A sealed housing for a boat's 1.29 kg battery, 173 x 74 x 45 mm. 50 a year.

Datum: centre of its footprint on deck; x starboard, y forward, z up.
- Deck: M4 screws from below, 150 x 106 mm apart, in slots that let the housing move 2 mm fore and aft, so that the conduit's nut can draw it home.
- Aft: an M32 conduit at x = 0, z = 54. Its 54 mm flange faces forward at y = -73; the spigot ends at y = -56, with a 41 mm nut. Allow 1.5 mm of misalignment.
- Top: a flat lid, 190 x 142 mm, underside at z = 83.5, with M3 screws at x = ±87 and ±34.8, y = ±63. It carries a mast and stays shut.
- The battery changes without tools, to port, under a rail 70 mm above deck. Rails start at x = ±123.
- Forward: a 16 mm emergency stop with a flat. Its live lugs end 26 mm behind its seat and must never touch the battery.
- Load: 98 N on the mast, at z = 263.
- IP67, brackish spray.

Four openings in four directions make a poor moulding, and 50 a year would not pay for its slides. I print the pod in PA12 powder, mouth up, and paint it to close the pores.

The body is 190 x 142 mm with 3 mm walls. A mast strike gives 98 × 0.263 = 26 N·m, about 120 N on each of two feet, so the M4 inserts sit in 12 mm bosses.

Since the lid stays shut, the port end has a 98 x 50 mm opening with a raised frame for a door. The frame reaches x = -103, inside the rail. Lid, door and conduit each meet a 2 mm high lip that sets the squeeze of a 3 mm sponge gasket.

The conduit passes a 35 mm hole in a boss 7 mm thick, which gives the nut a flat seat and the spigot its play. The stop stands on a turret 28 mm long, so its lugs end 5 mm short of the battery space. A flat in the hole takes the twist.

CAD program (CadQuery, mm):

```python
"""Battery pod."""

import cadquery as cq

INSERT_L = 6  # brass heat-set inserts, in a hole of d + 1
SHEET = 3
SIDES = (1, -1)
DECK_Z = 280
GASKET_GAP = 2
BAR_H = 15
BAR_TOP = DECK_Z + BAR_H
PLATE_Z = BAR_TOP + SHEET
CONDUIT_AT = (0, 352)
CONDUIT_SEAT, CONDUIT_WAY = 52, 35  # the pod's boss, and its hole, which is wide for the conduit's misalignment
POD_W = 190
POD_L = 142
POD_H = 81.5
POD_WALL = 3
POD_R = 10
POD_RIM = 7
POD_LIP = 1.5
POD_SCREWS, POD_FEET, POD_BOSS = (174, 126), (150, 106), 12
DOOR, DOOR_WAY, DOOR_Z, DOOR_RISE, DOOR_SCREWS = (122, 64), (98, 50), 36, 6, 111  # in the pod's port end
STOP_Z = 47
STOP_THREAD = 16
STOP_FLAT = 7.3
STOP_WALL = 5
STOP_TURRET = (38, 28)


def corners(width, length):
    return [(sx * width / 2, sy * length / 2) for sx, sy in ((-1, -1), (1, -1), (1, 1), (-1, 1))]


def rounded(width, length, radius):
    """A sketch of a rectangle with round corners."""
    return cq.Sketch().rect(width, length).vertices().fillet(radius).reset()


def drills(places, d, depth, plane):
    """Equal cylinders."""
    return cq.Workplane(plane).pushPoints(places).circle(d / 2).extrude(depth)


def pod_screws():
    return corners(*POD_SCREWS) + corners(POD_SCREWS[0] / 2.5, POD_SCREWS[1])


def pod_mouth():
    """The pod's opening, between the rim and the bosses of the lid's screws."""
    return (
        rounded(POD_W - 2 * POD_RIM, POD_L - 2 * POD_RIM, POD_R)
        .push(pod_screws())
        .circle(POD_BOSS / 2, mode="s")
        .reset()
    )


def door_seat():
    """The face that the door's gasket lies on; z points out of the pod."""
    return cq.Plane(origin=(-POD_W / 2 - DOOR_RISE, 0, DOOR_Z), xDir=(0, -1, 0), normal=(-1, 0, 0))


def door_outline(inset):
    return rounded(DOOR[0] - 2 * inset, DOOR[1] - 2 * inset, POD_R - inset)


def door_screws():
    return [(s * DOOR_SCREWS / 2, 0) for s in SIDES]


def stop_seat(offset=0):
    return cq.Plane(origin=(0, POD_L / 2 + STOP_TURRET[1] + offset, STOP_Z), xDir=(1, 0, 0), normal=(0, 1, 0))


def stop_section(play):
    return (
        cq.Sketch()
        .circle(STOP_THREAD / 2 + play)
        .push([(0, STOP_FLAT + play + 1)])
        .rect(STOP_THREAD, 2, mode="s")
        .reset()
    )


floor = cq.Plane.XY()
top = cq.Plane(origin=(0, 0, POD_H))
wall = cq.Plane(origin=(CONDUIT_AT[0], -POD_L / 2, CONDUIT_AT[1] - PLATE_Z), xDir=(1, 0, 0), normal=(0, 1, 0))

pod = cq.Workplane(floor).placeSketch(rounded(POD_W, POD_L, POD_R)).extrude(POD_H)
pod = pod.cut(
    cq.Workplane("XY", origin=(0, 0, POD_WALL))
    .placeSketch(rounded(POD_W - 2 * POD_WALL, POD_L - 2 * POD_WALL, POD_R - POD_WALL))
    .extrude(POD_H - POD_WALL - 12)
)
pod = pod.cut(cq.Workplane(top).placeSketch(pod_mouth()).extrude(-12))

# the lid seats on this lip, which sets the gasket's squeeze
lip = (
    cq.Workplane(top)
    .placeSketch(rounded(POD_W, POD_L, POD_R))
    .extrude(GASKET_GAP)
    .cut(
        cq.Workplane(top)
        .placeSketch(rounded(POD_W - 2 * POD_LIP, POD_L - 2 * POD_LIP, POD_R - POD_LIP))
        .extrude(GASKET_GAP)
    )
)
pod = pod.union(lip).cut(drills(pod_screws(), 4, -INSERT_L - 2, top))
pod = pod.union(drills(corners(*POD_FEET), POD_BOSS, INSERT_L + 6, floor))
pod = pod.cut(drills(corners(*POD_FEET), 5, INSERT_L + 2, floor))

# The conduit's boss is as thick as the rim, so that the nut lies flat; a lip sets its gasket's squeeze
pod = pod.union(drills([(0, 0)], CONDUIT_SEAT, POD_RIM, wall))
pod = pod.union(
    cq.Workplane(wall).circle(CONDUIT_SEAT / 2).circle(CONDUIT_SEAT / 2 - POD_LIP).extrude(-GASKET_GAP)
)
pod = pod.cut(drills([(0, 0)], CONDUIT_WAY, POD_RIM, wall))

# The door's frame has a lip like the lid's
door_lip = (
    cq.Workplane(door_seat())
    .placeSketch(door_outline(0))
    .extrude(GASKET_GAP)
    .cut(cq.Workplane(door_seat()).placeSketch(door_outline(POD_LIP)).extrude(GASKET_GAP))
)
pod = pod.union(cq.Workplane(door_seat()).placeSketch(door_outline(0)).extrude(-DOOR_RISE)).union(door_lip)
pod = pod.cut(cq.Workplane(door_seat()).placeSketch(rounded(*DOOR_WAY, 3)).extrude(-DOOR_RISE - POD_WALL))
pod = pod.cut(drills(door_screws(), 5, -INSERT_L - 1.5, door_seat()))

# The emergency stop's turret, on a web; the flat in its hole takes the twist of the release
turret, reach = STOP_TURRET
web = (
    cq.Workplane("YZ")
    .polyline(
        [
            (POD_L / 2, 0),
            (POD_L / 2 + reach, STOP_Z - turret / 2),
            (POD_L / 2 + reach, STOP_Z),
            (POD_L / 2, STOP_Z),
        ]
    )
    .close()
    .extrude(POD_WALL / 2, both=True)
)
pod = pod.union(drills([(0, 0)], turret, -reach, stop_seat())).union(web)
pod = pod.cut(drills([(0, 0)], turret - 2 * POD_WALL, STOP_WALL - reach - POD_WALL, stop_seat(-STOP_WALL)))
pod = pod.cut(cq.Workplane(stop_seat()).placeSketch(stop_section(0.2)).extrude(-STOP_WALL))

result = pod
```
